The track unit of a stair-climbing hand truck swings on two hollow steel journals of 42 mm, each in the eye of a hanger plate. The plate is 6.35 mm thick and its eye is bored 46 mm. On the inner side the journal has a collar of 63 mm, which stands 2.2 mm from the plate. This bearing goes between journal and plate. It takes about 1.2 kN radially and up to 1.4 kN sideways, while the unit swings only 11 degrees by hand, a few times a day. Dirt and water from the stairs reach it, and it should need no grease. Volume: 800 a year.

Slow swings, wet dirt and no grease point to a plastic bearing. Pressure allows it: 1,200 N on 42.25 x 6.35 mm is 4.5 MPa. I choose acetal, which takes up little water and so keeps its fit, and turn it from rod.

The sleeve is as long as the plate is thick. It is 46.08 mm outside, for a light press, and 42.25 mm inside, so that it still runs free once pressing has closed it a little.

Side load needs a face of its own, or the collar would rub on the plate's paint. A flange of 56 mm, 1.5 mm thick, sits between them and leaves 0.7 mm of play. Under 1.4 kN it sees less than 2 MPa against the plate. Chamfers of 0.4 mm lead it into the eye and the journal into it.

The model, in build123d:

```python
"""Hanger bush."""

from build123d import *

T_HEAVY = 6.35
HANGER_BUSH = (42.25, 46, T_HEAVY, 56, 1.5)  # bore, outside, length, flange, its thickness


def rims(part, d):
    """The round edges of that diameter on a piece's lowest and highest face."""
    faces = part.faces().filter_by(Plane.XY).group_by(Axis.Z)
    return [e for f in (*faces[0], *faces[-1]) for e in f.edges().filter_by(GeomType.CIRCLE) if abs(2 * e.radius - d) < 0.01]


UPWARD, DOWNWARD = (Align.CENTER, Align.CENTER, Align.MIN), (Align.CENTER, Align.CENTER, Align.MAX)


def flanged_bush(bore, outside, long, flange, thick):
    """The origin is on the flange's face that seats on the plate; the sleeve points to +Z, the flange lies below."""
    with BuildPart() as bush:
        Cylinder(flange / 2, thick, align=DOWNWARD)
        Cylinder(outside / 2, long, align=UPWARD)
        Hole(bore / 2)
        chamfer(rims(bush, outside) + rims(bush, bore), 0.4)
    return bush.part


bore, outside, *rest = HANGER_BUSH

result = flanged_bush(bore, outside + 0.08, *rest)
```
